In an encoder on the back of a servo motor, one piece joins the motor's shaft to a glass code disc. Heights are from the encoder's mounting plane, positive away from the motor.

- Shaft: 7.995 mm across, ending at 9.7, with an M3 thread 7 mm deep in its end.
- Two bearings, 10 × 19 × 5, side by side from 1.2 to 11.2, with inner rings 12.9 mm across. They carry the encoder's body.
- Code disc: 33 mm across, 12 mm bore, 1 mm thick, its near face at 12.9. It must run true, as the sensor sits only 0.4 mm above it.
- Circuit board: from 15.2 to 16.8, with an 11 mm hole on the axis.
- Cover: inner face at 23.4.
- With the board in place, the piece must turn on the shaft to any angle, be held there, and then be fixed from the rear.
- 4,500 rpm, both ways.
- 12,000 a year.

Everything here is round and has to run true, so I turn it from 303 stainless bar. The 8.01 mm bore and the 10.01 mm journal are cut in one holding, which keeps the bearings' axis on the shaft's. Only 1 mm of wall is left between them, but the bearings carry just the encoder.

The bore ends in a floor at 9.7 that rests on the shaft's end. An M3 × 16 screw through it reaches 6.3 mm into the thread and clamps the hub at any angle.

A 12.6 mm shoulder at 11.2 meets only the bearing's inner ring. Above it a 22 mm flange gives the disc a flat seat at 12.9, and an 11.96 mm spigot centres it. The neck narrows to 10 mm to pass the board's hole. Above the board it has two flats, 8 mm apart and 2.6 high, for a thin spanner that holds the angle while the screw is tightened. The top is at 19.4, so a 3 mm screw head still clears the cover by 1 mm.

The model, in build123d:

```python
"""Encoder hub."""

import math
from build123d import *

ENCODER_BEARING = (10, 19, 5, 12.9)
JOURNAL_FIT = 0.01
PAD_Z = 118
SHAFT_END_Z = 128
PLATE_T = 0.3
ENCODER_Z = PAD_Z + PLATE_T
ENCODER_SEAT_H = 1.2
HUB_START_H, HUB_FLANGE_D, HUB_FLANGE_H, DISC_H, HUB_TOP_H, HUB_BORE = 0.2, 22, 11.7, 12.9, 19.4, 8.01
HUB_NECK_D, HUB_NECK_H, HUB_FLATS, HUB_FLATS_H = 10, 14.2, 8, 16.8  # the neck passes the board, and takes an 8 mm spanner
DISC_BORE = 12


def outline(points, plane=Plane.XY):
    """A closed sketch through (x, y) or (x, y, corner radius)."""
    area = sum(a[0] * b[1] - b[0] * a[1] for a, b in zip(points, points[1:] + points[:1]))
    with BuildSketch(plane) as sketch:
        Polygon(*[p[:2] for p in (points if area > 0 else points[::-1])], align=None)
        for radius in sorted({p[2] for p in points if len(p) > 2}):
            corners = [p[:2] for p in points if p[2:] == (radius,)]
            fillet([v for v in sketch.vertices() if any(math.dist((v.X, v.Y), c) < 1e-4 for c in corners)], radius)
    return sketch.sketch


def section(*points):
    """Half of a round piece, as (radius, z) or (radius, z, corner radius)."""
    return outline(list(points), Plane.XZ)


def hub_profile():
    journal, shoulder, c = (ENCODER_BEARING[0] + JOURNAL_FIT) / 2, ENCODER_SEAT_H + 2 * ENCODER_BEARING[2], 0.3
    spigot, neck = (DISC_BORE - 0.04) / 2, HUB_NECK_D / 2
    return [(journal - c, HUB_START_H), (journal, HUB_START_H + c), (journal, shoulder), (6.3, shoulder), (6.3, HUB_FLANGE_H), (HUB_FLANGE_D / 2, HUB_FLANGE_H), (HUB_FLANGE_D / 2, DISC_H), (spigot, DISC_H), (spigot, HUB_NECK_H - c), (spigot - c, HUB_NECK_H), (neck, HUB_NECK_H), (neck, HUB_TOP_H - c), (neck - c, HUB_TOP_H)]


bore, floor = HUB_BORE / 2, SHAFT_END_Z - ENCODER_Z
with BuildPart() as hub:
    revolve(section((bore + 0.3, HUB_START_H), *hub_profile(), (3.4 / 2, HUB_TOP_H), (3.4 / 2, floor), (bore, floor), (bore, HUB_START_H + 0.3)), Axis.Z)
    with Locations((0, 0, HUB_FLATS_H)), PolarLocations(HUB_FLATS / 2, 2):  # by these flats it is turned to the commutation angle, and held while its screw is tightened
        Box(HUB_NECK_D, HUB_NECK_D, HUB_NECK_D, align=(Align.MIN, Align.CENTER, Align.MIN), mode=Mode.SUBTRACT)

result = hub.part
```
